Three spur pinions in a robot are keyed to servo motor shafts and must not creep off them. This piece closes the end of each: the bores are 35 mm on one and 24 mm on two, the smallest pinion end face is 40 mm across, and the shaft ends lie 3 or 11 mm below that face, with an M8 thread in the centre. The gears give no thrust, mating teeth come as near as a 52 mm circle, everything runs in grease, and one design should serve all 900 a year.

One disc can cover both bores. At 44 mm across it overlaps the 35 mm bore by 4.5 mm all round, covers the 40 mm end face fully and stays inside the 52 mm circle. A 9 mm hole takes the M8 screw. It is laser-cut from 4.76 mm S235 and needs no machining.

The disc spans an open bore, since the shaft ends below the pinion's face. A fully tightened M8 pulls with about 16 kN, and 3 × 16,000 / (2π × 4.76²) is already 337 MPa, so the disc would dish. With no thrust to hold, the screw is only nipped up and secured with thread locker. That is simpler than a thicker, turned cap for each bore.

CAD program (FreeCAD, mm):

```python
"""End washer."""

import FreeCAD as App
import Part
from FreeCAD import Vector

PLATE_5 = 4.76
CLEARANCE = {4: 4.5, 5: 5.5, 6: 6.6, 8: 9, 10: 11, 12: 13.5, 16: 17.5, 20: 24}

plate = Part.makeCylinder(22, PLATE_5)
opening = Part.makeCylinder(CLEARANCE[8] / 2, PLATE_5 + 2, Vector(0, 0, -1))

result = plate.cut(opening)
Part.show(result)
```
